Two links push a citrus press's cup down through this pin, with 3 kN each. From the middle outward it passes through a 14 mm ram and the cup's neck and ears, all with 10 mm bores, up to 16.25 mm on either side, and then through the links' 10 mm plastic bushes, which bear from 16.5 to 26.5 mm in eyes that end at 27.5 mm. Discs 25 mm across and 5 mm thick, each with a countersunk M6 × 16 screw, must keep the links on without clamping them, and the pin has to draw out sideways when one disc is off. An M5 screw in the back of the cup, 11.5 mm to one side of the middle, presses on the pin to keep it from turning, and is slackened first. Juice runs over it; 30,000 are needed a year.

Since the discs must not clamp the links, the pin is 55.5 mm long and stands 0.25 mm proud of each eye. The screws pull the discs against its ends, and the links turn freely between.

Each end is tapped M6 for 13 mm, and the screw reaches 11 mm in. The thread weakens the place that bends most, at the ear's face. There 3 kN acts 5.25 mm out: 15.8 Nm / 82 mm³ = about 190 MPa. That is too near the yield of annealed stainless steel, so the pin is made from cold-drawn bright bar.

The grade is 303, which withstands splashes and drills and taps more easily than 304. The pin is ground to 9.9 mm, 0.1 mm under the bores, so it slides out by hand once the M5 screw is slack. Its ends are chamfered 0.5 mm to enter the bushes without scraping them.

The part in OpenSCAD (millimetres):

```openscad
// Wrist axle.

$fn = 96;

PLAY = 0.1;  // off the diameter of each shaft
END_PLAY = 0.25;  // on each side of an eye
TAPPED = [[4, 0.7, 9, 11], [6, 1, 13, 15], [10, 1.5, 23, 27]];  // thread: diameter, pitch, depth tapped, depth drilled
WRIST_D = 10;
AXLE_CHAMFER = 0.5;
WRIST_OUT = 27.5;
SCREW_D = 6;
EPS = 0.01;

// Cutter for a hole that goes down from z = 0
module tapped_hole(d) {
    row = [for (t = TAPPED) if (t[0] == d) t][0];
    pitch = row[1];
    tapped = row[2];
    drilled = row[3];

    translate([0, 0, -drilled])
        cylinder(d = d - pitch, h = drilled + EPS);
    translate([0, 0, -tapped])
        cylinder(d = d, h = tapped + EPS);
}

module chamfered_shaft(d, h, chamfer) {
    hull() {
        cylinder(d = d, h = h - 2 * chamfer, center = true);
        cylinder(d = d - 2 * chamfer, h = h, center = true);
    }
}

module wrist_axle() {
    d = WRIST_D;
    reach = WRIST_OUT;

    difference() {
        chamfered_shaft(d - PLAY, 2 * (reach + END_PLAY), AXLE_CHAMFER);
        for (end = [0, 1])
            mirror([0, 0, end])
                translate([0, 0, reach + END_PLAY])
                    tapped_hole(SCREW_D);
    }
}

wrist_axle();
```
